A joint module in a humanoid's thigh moves the leg sideways through a crank, a rod and a 30 mm lever at the hip. The crank is to be designed.

- The module gives 47 N m steady and 123 N m peak; the hip needs 62 N m steady.
- Module output: flat face 59 mm across; spigot 24 mm, 2 mm high; six M5 threads on a 46 mm circle; a 5 mm dowel on the same circle, midway between two threads.
- The rod runs on a steel pin that enters from the module's side: head 14 × 1.5 mm, seat 12.03 mm, then a 12 mm journal.
- Rod force: up to 5.8 kN, push or pull.
- The pin's head must not touch the output face.
- Needed: 60 a year.

To turn 47 N m into 62 at a 30 mm lever, the crank may be no longer than 30 × 47 / 62 = 22.7 mm. I take 22 mm. That puts the pin almost on the module's 23 mm bolt radius, so it takes the place of one output screw. Five M5 screws stay: the torque puts 123 N m / (5 × 0.023 m) = 1.1 kN on each. The rod also pushes the crank sideways, which would add 5.8 / 5 = 1.2 kN. A class 12.9 screw tightened to 10 kN holds 1.5 kN by friction (0.15): enough for the torque, not for both. So the spigot takes the push, on the 1.2 mm of its height between the chamfers: 5800 N / (24 × 1.2 mm²) = 201 MPa, against a yield of about 500 MPa for 7075-T6. The spigot has 0.04 mm of play in its bore, so when a peak load turns from push to pull the crank can shift by that much; the screws therefore need medium thread locker, or they work loose. The dowel is in reserve.

The piece is a 9 mm plate of 7075-T6, milled in two set-ups: a 59 mm disc with a 24 mm eye that reaches 34 mm from the axis. The screw heads are sunk 5.2 mm, so the rod passes over them.

The pin's hole is reamed to 12 mm for a press fit. A recess on the module's side, 14.5 mm across and 1.7 mm deep, sinks the head 0.2 mm under the face. Between the reamed hole and the spigot's bore 4 mm of metal remains.

The part in build123d (millimetres):

```python
"""Hip crank."""

import math
from dataclasses import dataclass
from build123d import *

CLEAR = {2: 2.4, 2.5: 2.9, 3: 3.4, 4: 4.5, 5: 5.5, 6: 6.6}
SINK = {2.5: 5, 3: 6, 4: 7.5, 5: 9}
SUNK = 0.2  # a sunk head lies this far under the face
LEAD = 0.5  # lead-in chamfers


@dataclass(frozen=True)
class Module:
    """A joint module. Its output face lies at z = 0 and looks up; its body lies below."""

    name: str
    d: float  # outside
    plate: float  # thickness of the ring that it is bolted into
    gear: float  # lengths of gear, motor housing and cap, and the cap's flange
    motor: float
    cap: float
    flange: float
    cap_d: float
    pilot: float  # mounting: pilot, bolt circle, thread, screws in front, tie screws behind
    pcd: float
    screw: float
    count: int
    ties: int
    boss: float  # output: diameter, depth, bolt circle, thread, spigot, dowel
    hub: float
    out_pcd: float
    out_screw: float
    spigot: float
    dowel: float
    roller: float  # half diagonal of the crossed rollers
    flex: float  # flexspline and the width of its teeth
    teeth: float
    stator: float  # stator, outside and bore
    gap: float
    journal: float  # rotor bearings, bore and outside
    race: float
    tube: float  # cable tube, outside
    brake: float  # brake, height and bolt circle
    brake_pcd: float
    cable: float  # the wires that pass it, as one bundle
    lengths: tuple  # screws: front, tie, tie through a ring, sunk and proud on the output
    ratio: int
    lead_r: float  # the motor's three wires: their place and their diameter
    lead: float
    motor_socket: tuple  # mated with its plug: wide, high and long
    plugs: tuple  # a socket of the chain: the edges of its plugs, across it, and their mated length
    plug_long: float
    reach: tuple  # radii of the mouths of the outer sockets, which face +x and -x, and of the inner one, which faces the bore from +y
    hatch: tuple  # hole in the cap's floor over the bore and the inner socket, and its offset
    variant: str = ""  # with another gear: its name, and what a long cup adds to the flat one's length
    cup: float = 0

    face = property(lambda m: -m.plate - 1)  # mounting face
    gear_end = property(lambda m: m.face - m.gear - m.cup)
    wall = property(lambda m: m.gear_end - m.motor)  # the housing's rear face
    seat = property(lambda m: m.wall - m.flange)  # rear mounting face
    end = property(lambda m: m.wall - m.cap)
    back = property(lambda m: m.wall - CAP_WALL)  # the brake stands here
    rings = property(lambda m: m.back - m.brake)  # the encoder rings begin here
    deck = property(lambda m: m.rings - ENCODER_ROOM - BOARD)  # the driver's rear face
    track = property(lambda m: m.deck + BOARD + READ_GAP)  # the encoder rings' magnetised faces
    port = property(lambda m: (m.deck + m.end + CAP_WALL) / 2)  # height of its sockets
    room = property(lambda m: m.cap_d - 2 * CAP_WALL)
    bore = property(lambda m: m.tube - 2 * TUBE_WALL)
    hollow = property(lambda m: m.tube + 2.25)  # the rotor's bore
    socket_half = property(lambda m: m.plugs[-1][1])
    land = property(lambda m: m.journal + 2)  # seat of magnets and wave generator
    tail = property(lambda m: m.journal - 1)  # seat of brake hub and encoder ring
    ring = property(lambda m: m.d / 2 + (1 if m.d < 80 else 0.5))  # radius of a mounting ring
    disc = property(lambda m: m.out_pcd / 2 + m.out_screw + 2.5)  # radius of an output flange


LARGE = Module("Large", d=85, plate=7, gear=25, motor=24, cap=22, flange=3, cap_d=66, pilot=65, pcd=75, screw=4, count=8, ties=6, boss=59, hub=20, out_pcd=46, out_screw=5, spigot=24, dowel=5,
               roller=3.5, flex=58, teeth=7, stator=68, gap=42, journal=20, race=27, tube=15, brake=7.5, brake_pcd=52, cable=6.5, lengths=(10, 35, 40, 12, 12), ratio=100,
               lead_r=27, lead=2.1, motor_socket=(16, 5.6, 14), plugs=((-10, 1), (2, 10)), plug_long=14, reach=(29, 13), hatch=(40, 10))
MEDIUM = Module("Medium", d=70, plate=6, gear=22, motor=23, cap=22, flange=2.5, cap_d=55, pilot=54, pcd=62, screw=3, count=6, ties=6, boss=48, hub=16, out_pcd=36, out_screw=4, spigot=24, dowel=4,
                roller=3, flex=44, teeth=6, stator=50, gap=30, journal=20, race=27, tube=15, brake=7.5, brake_pcd=45, cable=4, lengths=(8, 30, 40, 10, 16), ratio=160,
                lead_r=22, lead=1.3, motor_socket=(11, 3.2, 8), plugs=((-5, 5),), plug_long=8, reach=(24.5, 13), hatch=(32, 8.5))
SMALL = Module("Small", d=52, plate=5, gear=16, motor=19, cap=19, flange=2, cap_d=40, pilot=38, pcd=46, screw=2.5, count=6, ties=4, boss=33, hub=12, out_pcd=25, out_screw=3, spigot=14, dowel=2,
               roller=2, flex=29, teeth=4.5, stator=38, gap=22, journal=15, race=21, tube=10, brake=6.5, brake_pcd=31, cable=3, lengths=(6, 25, 30, 8, 8), ratio=100,
               lead_r=15.3, lead=1.1, motor_socket=(8, 2.8, 6), plugs=((-3.75, 3.75),), plug_long=6, reach=(17, 10), hatch=(24, 5.5))
CAP_WALL = 1.5
TUBE_WALL = 0.5
BOARD = 1.6
ENCODER_ROOM = 3.4
READ_GAP = 0.5
FLANGE = {LARGE: 9, MEDIUM: 8, SMALL: 6}  # output flanges with sunk screws
ROD_PIVOT = dict(pin=12, seat=12, tight=0.03, bush=14, long=6, collar=20, lip=1, head=14, high=1.5)  # its pin is pressed into a reamed seat
HIP_THROW = 22
HIP_CRANK_TURN = -30
ROD_EYE = 12


def behind(plane):
    """The same plane, seen from the other side, with its x kept."""
    return Plane(plane.origin, x_dir=plane.x_dir, z_dir=-plane.z_dir)


def polar(r, angle):
    return r * math.cos(math.radians(angle)), r * math.sin(math.radians(angle))


def bolt_circle(d, count):
    return [polar(d / 2, (k + 0.5) * 360 / count) for k in range(count)]


def outline(plane, *rounds):
    """A sketch whose edge runs anticlockwise round circles (x, y, radius), as a belt does; a negative radius is a hollow, 0 a corner."""
    normals = [math.degrees(math.atan2(b[1] - a[1], b[0] - a[0]) - math.acos((a[2] - b[2]) / math.dist(a[:2], b[:2]))) for a, b in zip(rounds, rounds[1:] + rounds[:1])]
    on = lambda c, angle: Vector(c[:2]) + Vector(polar(c[2], angle))
    with BuildSketch(plane) as sketch:
        with BuildLine():
            for k, c in enumerate(rounds):
                come, go = normals[k - 1], normals[k]
                turn = (go - come) % 360 - 360 * (c[2] < 0)
                if c[2]:
                    ThreePointArc(on(c, come), on(c, come + turn / 2), on(c, go))
                Line(on(c, go), on(rounds[(k + 1) % len(rounds)], go))
        make_face()
    return sketch.sketch


def turned(plane, angle):
    """The plane, turned about its own normal."""
    return Plane(plane.location * Rot(0, 0, angle))


def window(plane, radius, *corners):
    """A polygon with round corners."""
    with BuildSketch(plane) as sketch:
        Polygon(*corners, align=None)
        if radius:
            fillet(sketch.vertices(), radius)
    return sketch.sketch


def half_section(*points):
    """Half a section (diameter, z), to revolve about z."""
    return window(Plane.XZ, 0, *[(d / 2, z) for d, z in points])


def cut_in(plane, points, *section):
    """Round holes of that half section, from the plane downward."""
    tool = Solid.revolve(half_section((0, section[0][1]), *section, *[(0, section[-1][1])] * bool(section[-1][0])).face(), 360, Axis.Z)
    add([plane.location * Pos(*p) * tool for p in points], mode=Mode.SUBTRACT)


def drill(plane, points, d, depth, lead=0):
    cut_in(plane, points, *([(d + 2 * lead, 0), (d, -lead)] if lead else [(d, 0)]), (d, -depth))


def screw_holes(plane, points, m, depth, sunk=0):
    """Clearance holes, counterbored to the depth sunk."""
    cut_in(plane, points, *[(SINK.get(m), 0), (SINK.get(m), -sunk)] * bool(sunk), (CLEAR[m], -sunk), (CLEAR[m], -depth))


def dowel_place(m):
    return [polar(m.out_pcd / 2, 120)]


def output_mount(m, plane, thick, sunk=True, slot=0, skip=0):
    """Pilot bore, screw holes but for the first skip, and dowel hole in a flange on a module's output, and a cable slot that long along x."""
    drill(behind(plane), [(0, 0)], m.spigot, thick, LEAD)
    screw_holes(plane.offset(thick), bolt_circle(m.out_pcd, 6)[skip:], m.out_screw, thick, (thick - FLANGE[m] + m.out_screw + SUNK) * sunk)
    drill(plane.offset(thick), dowel_place(m), m.dowel, thick)
    if slot:
        half = m.cable / 2 + 1
        extrude(outline(plane, (0, 0, half), (slot - half, 0, half)), thick, mode=Mode.SUBTRACT)


def crank(m, radius, eye, turn=0):
    """A lever on a module's output; with turn, the screws are turned so that its eye takes the first one's place."""
    extrude(outline(Plane.XY, (0, 0, m.disc - 1), (radius, 0, eye)), FLANGE[m])
    output_mount(m, turned(Plane.XY, turn), FLANGE[m], skip=bool(turn))


ROD_PIN_SUNK = ROD_PIVOT["high"] + SUNK


def rod_pin_seat(plane, points):
    """A reamed hole for a rod pin, with a recess for its head."""
    p = ROD_PIVOT
    cut_in(plane, points, (p["head"] + 0.5, 0), (p["head"] + 0.5, -ROD_PIN_SUNK), (p["seat"], -ROD_PIN_SUNK), (p["seat"], -FLANGE[LARGE]))


with BuildPart() as part:
    crank(LARGE, HIP_THROW, ROD_EYE, HIP_CRANK_TURN)
    rod_pin_seat(behind(Plane.XY), [(HIP_THROW, 0)])

result = part.part
```
